Weather shell round a drone's frame; carries small fittings. 60 a year; rain and sun.

Datum: axis at the belly's outside, nose −y, mm.
- Deck Ø328, lugs to radius 180, underside z 2, on Ø7 sleeves with Ø15 flanges under the belly: (149, ±17) in six 60° turns; (±45, ±99 and ±145); (±58 and ±80, −84 and −153); (±141, ±47 and ±69).
- Ribs reach radius 188; top frame at z 131.
- Batteries, 269 x 195, enter from above. Gasket on the rim, radius 177.5–183.5.
- Six Ø48.5 sockets rise 5° from z 46; Ø60 heads begin at station 293. A foam seal, Ø61 x 3 with a Ø46 hole, is bonded on each outlet's end and slides on the socket.
- Side outlets: Ø61.2 mast saddles, stations 254–283, 2.9 screws 45° either side of top; Ø12 lead seals at station 226, tailward.
- Nose hinge: four Ø2.9, 9 x 15, z 112. Tail: two Ø2.9, 10 apart, z 107; Ø12 button, z 66.
- Ø12 grommets: (0, −147), (±102, 102), (102, −102).

The shell must enclose the frame without loading it. I choose PA6, rotation moulded with a 3 mm wall: one tool gives a hollow bowl with six outlets, and 60 a year suits it.

Nylon in damp air can swell by about 1.1%, so nothing may grip it. The floor is faced to 1.7 mm, which leaves 0.3 mm under a deck at z 2. The farthest sleeve is 173 mm out, where the wall moves 1.9 mm, so its hole is 11 mm. At the rib screws the holes are radial slots, 11 x 7.4 mm, which keep the hull centred while it grows. Nylon that is soaked through, which takes weeks, swells by over 2%: 3.5 mm at the farthest sleeve, where the play is 2 mm. It would bind there, so the drone must be stored dry.

The rim ends at z 128, 3 mm below the top frame. Its opening is 348 mm, enough for the deck and the battery bay, and leaves a land for the gasket. The outlets are moulded 10 mm over length and cut at station 284, 9 mm short of the socket heads. Blended shoulders lead into them. Fitting holes are drilled in a jig, since moulded ones would wander.

The part in build123d (millimetres):

```python
"""Hull."""

import functools
import itertools
import math
from build123d import *

CLEAR = {2: 2.4, 2.5: 2.9, 3: 3.4, 4: 4.5}
PILOT = 2.3  # for tapping screws 2.9
BUSH_L = 2  # of the sleeve, on which the deck stands
HULL_H = 128
HULL_WALL = 3
HULL_SIDE = [(178, 0), (190, 4), (198, 17), (202, 38), (204, 65), (202, 92), (196, 112), (187, HULL_H)]
HULL_SIDE_WAYS = [(1, 0), (-0.55, 0.83)]
HULL_EDGE = 6
OPENING_R = 174
FLOOR_PLAY = 0.3  # between the hull's floor and the deck
FLOOR_T, FLOOR_R = BUSH_L - FLOOR_PLAY, 180.5  # the floor is faced inside, so that it stays free between the bushes' flanges and the deck
HULL_CLEAR = 11  # round the bushes, so that the nylon can swell by 1.1%
HULL_SLOT_W = 7.4  # under the ribs the holes are radial slots, which keep the hull centred as it swells
ARMS = 6
DIHEDRAL = 5
ARM_Z = 46  # where the arms' axes meet; stations on an arm count from there
SHOULDER = [(156, 78, 41, 43, 3.6), (168, 77, 41, 43, 3.6), (180, 75, 42, 43, 3.6), (192, 71, 43, 42, 3.5), (204, 64, 44, 41, 3.3),
            (216, 55, 43, 39, 3), (228, 46, 40, 37, 2.6), (240, 36, 35, 33, 2.2), (252, 27, 27, 27, 2)]
SHOULDER_BLEND = 8
STUB_D = 61
STUB_END = 284  # the stub is open, and touches the arm's socket only through its seal
STUB_STOCK = 10  # it is moulded so much longer, and cut to length
RIB_FOOT, RIB_HEAD = (141, 157), (152, 164)  # from the hull's axis
RIB_SCREW_Y = 17
RIB_FOOT_SCREWS, RIB_HEAD_SCREWS = ([(sum(end) / 2, side * RIB_SCREW_Y) for side in (-1, 1)] for end in (RIB_FOOT, RIB_HEAD))
GROMMETS = [(0, -147), (102, -102), (102, 102), (-102, 102)]
GROMMET_HOLE = 12
BUTTON_Z = 66
BUTTON_HOLE = 12.2
LEAF_SCREWS = [(x, y) for x in (-4.5, 4.5) for y in (-7.5, 7.5)]
HULL_LEAF_Z = 112
LATCH_AT = (192, 127)
LATCH_LEAN = 22
LATCH_SCREWS = [(-21, -5), (-21, 5)]
SADDLE = (254, 283, 4.5)  # from, to, wall
SADDLE_SCREWS = (-45, 45)  # degrees from the top
COAX_HOLE = (226, 12)  # station, diameter; the plugs of the antenna's and the receiver's leads pass it
HOOP_Y = 122
BRACKET_X = 45
BRACKET_SCREWS = 23
CAMERA_RAIL_X = 69
CAMERA_HANGERS_Y = (-153, -84)
PAYLOAD_RAIL_Y = 58
PAYLOAD_HANGER_X = 141
HANGER_SCREWS = 11
ABOVE = (Align.CENTER, Align.CENTER, Align.MIN)
ALONG_X = Rot(0, 90, 0)
OVER = Rot(180, 0, 0)


def polar(radius, angle):
    return radius * math.cos(math.radians(angle)), radius * math.sin(math.radians(angle))


def spline(points, ways):
    run = [0, *itertools.accumulate((Vector(b) - Vector(a)).length for a, b in zip(points, points[1:]))]
    return Edge.make_spline(points, [Vector(w).normalized() for w in ways], parameters=run, scale=False)


def side_line(points, ways, inset=0):
    """A smooth side through points, or the line that lies inset inside it."""
    curve = spline(points, ways)
    return spline([curve @ (k / 16) + (curve % (k / 16)).rotate(Axis.Z, 90) * inset for k in range(17)], ways) if inset else curve


def on_side(points, ways, height):
    """The place on a turned wall at that height: x runs up the wall, z stands out of it."""
    curve = side_line(points, ways)
    t = min((k / 1000 for k in range(1001)), key=lambda t: abs((curve @ t).Y - height))
    at, up = curve @ t, curve % t
    return Plane((at.X, 0, at.Y), x_dir=(up.X, 0, up.Y), z_dir=(up.Y, 0, -up.X)).location


ARM_AXIS = Pos(0, 0, ARM_Z) * Rot(0, -DIHEDRAL, 0)
TURNS = [Rot(0, 0, 360 * k / ARMS) for k in range(ARMS)]
NOSE, TAIL = Rot(0, 0, -90), Rot(0, 0, 90)
HULL_LEAF = on_side(HULL_SIDE, HULL_SIDE_WAYS, HULL_LEAF_Z)
LATCH = Pos(LATCH_AT[0], 0, LATCH_AT[1]) * Rot(0, 90 - LATCH_LEAN, 0) * Rot(0, 0, 180)
BUTTON = TAIL * on_side(HULL_SIDE, HULL_SIDE_WAYS, BUTTON_Z)
SADDLE_SEATS = [ARM_AXIS * Pos((SADDLE[0] + SADDLE[1]) / 2, 0, 0) * Rot(turn, 0, 0) * Pos(0, 0, STUB_D / 2) for turn in SADDLE_SCREWS]
BRACKETS = [(x, y) for y in (-HOOP_Y, HOOP_Y) for x in (-BRACKET_X, BRACKET_X)]
BRACKET_HOLES = [(x, y + d) for x, y in BRACKETS for d in (-BRACKET_SCREWS, BRACKET_SCREWS)]
CAMERA_HANGERS = [(x, y) for y in CAMERA_HANGERS_Y for x in (-CAMERA_RAIL_X, CAMERA_RAIL_X)]
PAYLOAD_HANGERS = [(x, y) for y in (-PAYLOAD_RAIL_Y, PAYLOAD_RAIL_Y) for x in (-PAYLOAD_HANGER_X, PAYLOAD_HANGER_X)]
HANGER_HOLES = [(x + d, y) for x, y in CAMERA_HANGERS for d in (-HANGER_SCREWS, HANGER_SCREWS)]
HANGER_HOLES += [(x, y + d) for x, y in PAYLOAD_HANGERS for d in (-HANGER_SCREWS, HANGER_SCREWS)]
DECK_NUTS = BRACKET_HOLES + HANGER_HOLES


def coax_hole(side):
    return ARM_AXIS * Pos(COAX_HOLE[0], side * 47.5, 0) * Rot(0, 0, -side * 38) * Rot(-side * 90, 0, 0)


HULL_HOLES = [(Pos(x, y, 0) * OVER, HULL_CLEAR, 7) for x, y in DECK_NUTS]
HULL_HOLES += [(Pos(x, y, 0) * OVER, GROMMET_HOLE, 9) for x, y in GROMMETS]
HULL_HOLES += [(NOSE * HULL_LEAF * Pos(x, y, 0), CLEAR[3], 7) for x, y in LEAF_SCREWS]
HULL_HOLES += [(TAIL * LATCH * Pos(x, y, 0), CLEAR[3], 9) for x, y in LATCH_SCREWS]
HULL_HOLES += [(BUTTON, BUTTON_HOLE, 9)]
for turn, side in ((TURNS[0], 1), (TURNS[3], -1)):
    HULL_HOLES += [*[(turn * seat, PILOT, 6) for seat in SADDLE_SEATS], (turn * coax_hole(side), COAX_HOLE[1], 10)]


def drills(holes):
    return [place * Solid.make_cylinder(d / 2, depth + 3, Plane.XY.offset(-depth)) for place, d, depth in holes]


def oval(x, half, below, above, fullness):
    points = []
    for k in range(32):
        c, s = polar(1, 360 * k / 32)
        r = (abs(c) ** fullness + abs(s) ** fullness) ** (-1 / fullness)
        points.append(Vector(x, half * r * s, (above - below) / 2 - (above + below) / 2 * r * c))
    return Face(Wire([Edge.make_spline(points, periodic=True, parameters=list(range(33)))]))


@functools.cache
def bowl(inset):
    side = side_line(HULL_SIDE, HULL_SIDE_WAYS, inset)
    with BuildPart() as body:
        with BuildSketch(Plane.YZ) as half:
            with BuildLine():
                add(side)
                Polyline(side @ 1, (HULL_SIDE[-1][0] - inset - 5, HULL_H + 8), (0, HULL_H + 8), (0, inset), side @ 0)
            make_face()
            Rectangle(500, 2 * (HULL_H - inset), mode=Mode.INTERSECT)
            if 0 <= inset <= HULL_WALL:
                fillet(half.vertices().group_by(Axis.Y)[-1].sort_by(Axis.X)[-1], HULL_EDGE - inset)
        revolve(axis=Axis.Z)
    return body.part


def shoulder(inset):
    sections = []
    for k, row in enumerate(SHOULDER):
        a, b = SHOULDER[max(k - 1, 0)], SHOULDER[min(k + 1, len(SHOULDER) - 1)]
        sections.append(oval(row[0], *(row[i] - inset * math.hypot(1, (b[i] - a[i]) / (b[0] - a[0])) for i in (1, 2, 3)), row[4]))
    with BuildPart() as body:
        loft(sections)
        with BuildSketch(Plane((SHOULDER[-3][0], 0, 0), x_dir=(0, 0, -1), z_dir=(1, 0, 0))):
            Circle(STUB_D / 2 - inset)
        extrude(amount=STUB_END + STUB_STOCK - inset - SHOULDER[-3][0])
        fillet(body.faces().sort_by(Axis.X)[-1].edges(), HULL_EDGE - inset)
        fillet([e for e in body.edges() if e.length > 150 and SHOULDER[-3][0] < e.center().X < SHOULDER[-1][0] + 2], SHOULDER_BLEND + inset)
    return body.part


@functools.cache
def hull_body(inset):
    """The moulding's outside, or the room that lies inset inside it."""
    one = shoulder(inset)
    with BuildPart() as body:
        add(bowl(inset))
        with Locations(*[turn * ARM_AXIS for turn in TURNS]):
            add(one)
        fillet([e for e in body.edges().filter_by(GeomType.BSPLINE) if e.length > 250], SHOULDER_BLEND + inset)
    return body.part


skins = [Face.extrude(Edge.make_circle(OPENING_R, Plane.XY.offset(HULL_H)), (0, 0, -HULL_WALL))]
for inset in (0, HULL_WALL):  # outer and inner skin, knitted together at the opening
    *sides, top = hull_body(inset).faces().sort_by(Axis.Z)
    skins += [*sides, Face(top.outer_wire(), [Wire.make_circle(OPENING_R, Plane.XY.offset(HULL_H - inset))])]
with BuildPart() as hull:
    add(Solid(Shell(skins)))
    with Locations((0, 0, FLOOR_T)):
        Cylinder(FLOOR_R, HULL_WALL, align=ABOVE, mode=Mode.SUBTRACT)
    with Locations(*[turn * ARM_AXIS * Pos(STUB_END, 0, 0) * ALONG_X for turn in TURNS]):
        Cylinder(STUB_D, 2 * STUB_STOCK, align=ABOVE, mode=Mode.SUBTRACT)
    with BuildSketch():
        with PolarLocations(0, ARMS), Locations(*RIB_FOOT_SCREWS):
            SlotOverall(HULL_CLEAR, HULL_SLOT_W)
    extrude(amount=2 * HULL_WALL, both=True, mode=Mode.SUBTRACT)
    add(drills(HULL_HOLES), mode=Mode.SUBTRACT)

result = hull.part
```
